Design the upper half of the clamp that holds a landing-gear tube to a small helicopter's frame. There are four per machine, so 800 a year.

Datum: the tube's axis, which runs across the machine. The tube is 18 mm in diameter. A flat frame plate stands square to it, with its lower edge 10 mm above the axis. The plate has two 4.5 mm holes, 16 mm above the axis and 7 mm to each side. Your part sits against the plate's inner face. A separate lower half closes the clamp from below, with two M4 screws 15 mm to each side of the axis.

Worst case is all 37 kg on one skid: 730 N up on the near clamp and 550 N down on the far one. The gear must come off with hand tools. It works outdoors, in mud and pesticide mist.

The load goes both ways, so the part needs a solid seat above the tube and good threads below.

I mill it from 6061 and anodise it. It is a 40 mm wide block, 12 mm thick along the tube, with a half-round seat of 9 mm radius. Its lower face stops 0.5 mm above the tube's axis, which leaves a gap for the clamp to close on.

Two M4 threads run right through its thickness to meet the plate's holes. They share 730 N, or 365 / 8.8 = 41.5 MPa in each screw, and 6.5 mm of metal remains between them and the tube. Two more M4 threads, 10 mm deep, enter from below for the lower half. At 550 N they see 275 / 8.8 = 31 MPa each. Every feature is a plain profile or a straight hole, and the part is symmetrical, so one piece fits all four places.

The model, in FreeCAD:

```python
"""Saddle."""

import FreeCAD as App
import Part
from FreeCAD import Vector

BOW_D = 18
Y = Vector(0, 1, 0)
Z = Vector(0, 0, 1)
SIDES = (-1, 1)  # to each side of the tube's axis
PITCHES = {2.5: 0.45, 3: 0.5, 4: 0.7, 5: 0.8, 6: 1, 8: 1.25, 10: 1.5, 36: 2}


def tapped(at, along, d, depth, through=False):
    """The cutter for a tapped hole; a blind thread is drilled three pitches deeper."""
    if through:
        return Part.makeCylinder(d / 2, depth + 1, at - along * 0.5, along)
    core, deep = round(d - PITCHES[d] + 0.01, 1) / 2, depth + 3 * PITCHES[d]
    thread = Part.makeCylinder(d / 2, depth + 0.01, at - along * 0.01, along)
    drill = Part.makeCylinder(core, deep, at, along)
    tip = Part.makeCone(core, 0, 0.6 * core, at + along * deep, along)
    return thread.multiFuse([drill, tip])


SADDLE_SCREWS = [(-7, 16), (7, 16)]
SADDLE_T, SADDLE_BOLTS = 12, 30
SADDLE_HOLES = [
    *[tapped(Vector(x, -SADDLE_T / 2, z), Y, 4, SADDLE_T, True) for x, z in SADDLE_SCREWS],
    *[tapped(Vector(s * SADDLE_BOLTS / 2, 0, 0.5), Z, 4, 10) for s in SIDES],
]

saddle = Part.makeBox(40, SADDLE_T, 21.5, Vector(-20, -SADDLE_T / 2, 0.5))
corners = [e for e in saddle.Edges if abs(e.BoundBox.YLength - SADDLE_T) < 0.01]
saddle = saddle.makeFillet(2, corners)
bow = Part.makeCylinder(BOW_D / 2, SADDLE_T + 2, Vector(0, -SADDLE_T / 2 - 1, 0), Y)
saddle = saddle.cut([bow, *SADDLE_HOLES])

result = saddle.removeSplitter()
Part.show(result)
```
